We need the screw that drives the carriage of a powered hand exoskeleton, 150 a year. Measure from the rear plate's rear thrust face, forward positive.
- The plate's other thrust face is at 3 mm. A thrust bearing, 4 mm bore and 4 thick, lies on each face. An M4 lock nut, 5 high, sets them from behind. Between the faces a polymer bush, 4.05 mm inside and 3 long, guides the screw.
- A gear wheel, 5.5 bore and 10 long, sits from 7.5 to 17.5, with a 2 mm cross pin at 10.
- The carriage's acetal nut is Tr8x2, 11 long, 6 mm inside its thread. Its rear face travels from 24 to 52.
- A 624 bearing (4 mm bore, 5 wide) sits from 64 to 69 and must not creep on the screw.

Axial load reaches 230 N either way, torque 0.22 N m, speed 300 rpm. It runs greased, indoors.

Everything sits on one axis, so this is a turned part, 79.5 mm long, in 303 stainless, which cuts cleanly and won't rust under a thin film of grease.

The 4 mm tail runs in the plate's bush, carries both thrust bearings and ends in 7 mm of M4 thread for the lock nut. A step to 5.45 mm makes the shoulder that the forward bearing pushes on. In the other direction the tail is in tension: 230 N over the M4 thread's 8.8 mm² is 26 MPa.

The 5.45 mm neck takes the wheel and lies just under the thread's 5.5 mm root, so the thread runs out freely at both ends and the nut slides over the neck. The cross hole is 1.98 mm, a press fit for the pin.

The thread runs from 20.5 to 60 mm. At the far end of travel the nut still covers 8 mm of it. The front journal is ground to 4.005 mm, so the bearing's inner ring grips it.

The model, in CadQuery:

```python
"""Lead screw: z runs forward from its rear end, which lies 10.5 behind the rear plate's rear thrust face.

THREAD_FROM, THREAD_TO, SCREW_REAR and all names in _Y count from the housing's rear, where that face is at 69.
"""

import math
import cadquery as cq

RUN, PRESS, BEARING_FIT, LEAD_IN = 0.05, 0.02, 0.005, 0.3
PLATE_T = 6
REAR_PLATE_Y = 75
FRONT_PLATE_Y = 134
BEARING_BORE = 4
BEARING_W = 5
BEARING_IN = 4
THRUST_W = 4
THRUST_SEAT = (10.2, 3)
TAIL_THREAD = 7
GEAR_L = 10
GEAR_FACE = 5
GEAR_Y = 76.5
CROSS_PIN_D = 2
SCREW_D, LEAD, SCREW_CORE, THREAD_FROM, THREAD_TO = 8, 2, 5.5, 89.5, 129  # Tr8x2, to the profile of ISO 2904
THREAD_ANGLE = 30
SCREW_FLAT = 0.6


def turned(steps):
    """A solid of revolution about z through points (diameter, z)."""
    return (
        cq.Workplane("XZ")
        .polyline([(d / 2, z) for d, z in steps])
        .close()
        .revolve(360, (0, 0, 0), (0, 1, 0))
    )


THRUST_Y = [REAR_PLATE_Y - PLATE_T, REAR_PLATE_Y - THRUST_SEAT[1]]  # the rear plate's two faces that take the screw's thrust
TAIL_NUT_Y, SHOULDER_Y = THRUST_Y[0] - THRUST_W, THRUST_Y[1] + THRUST_W
SCREW_REAR = TAIL_NUT_Y - TAIL_THREAD + 0.5  # the lead screw's z = 0
SCREW_L = FRONT_PLATE_Y + BEARING_IN - SCREW_REAR
PLAIN_REAR, PLAIN_FRONT, TAIL_L = THREAD_FROM - SCREW_REAR, SCREW_REAR + SCREW_L - THREAD_TO, SHOULDER_Y - SCREW_REAR
TAIL_D, JOURNAL_D = BEARING_BORE, BEARING_BORE + BEARING_FIT
HUB_MIDDLE = (GEAR_L - GEAR_FACE) / 2
CROSS_PIN_Z = GEAR_Y + HUB_MIDDLE - SCREW_REAR


def screw_end(journal, length, plain):
    """One end of the lead screw as (diameter, depth): journal, neck, and the rise to the thread."""
    neck = SCREW_CORE - RUN
    return [(journal - 2 * LEAD_IN, 0), (journal, LEAD_IN), (journal, length), (neck, length),
            (neck, plain - (SCREW_D - neck) / 2), (SCREW_D, plain)]


def cut_thread(body, root, beyond, flat, start, end):
    """A right-hand trapezoidal groove from its root's diameter to beyond the crest, on +x at z = start."""
    mouth = flat + abs(beyond - root) * math.tan(math.radians(THREAD_ANGLE / 2))
    helix = cq.Wire.makeHelix(LEAD, LEAD, root / 2)
    turn = (
        cq.Workplane("XZ")
        .polyline([(root / 2, -flat / 2), (beyond / 2, -mouth / 2), (beyond / 2, mouth / 2), (root / 2, flat / 2)])
        .close()
        .sweep(helix, isFrenet=True)
        .val()
    )
    for k in range(-1, math.ceil((end - start) / LEAD) + 1):
        body = body.cut(turn.moved(cq.Location((0, 0, start + k * LEAD))), clean=False, tol=0.001)
    return body


rear, front = screw_end(TAIL_D, TAIL_L, PLAIN_REAR), screw_end(JOURNAL_D, BEARING_W, PLAIN_FRONT)
screw = turned([(0, 0), *rear, *[(d, SCREW_L - z) for d, z in reversed(front)], (0, SCREW_L)])
screw = cut_thread(screw, SCREW_CORE, SCREW_D + 0.4, SCREW_FLAT, PLAIN_REAR, SCREW_L - PLAIN_FRONT)
cross_pin = (
    cq.Workplane("XZ", origin=(0, 0, CROSS_PIN_Z))
    .circle((CROSS_PIN_D - PRESS) / 2)
    .extrude(SCREW_D / 2, both=True)
)

result = screw.cut(cross_pin)
```
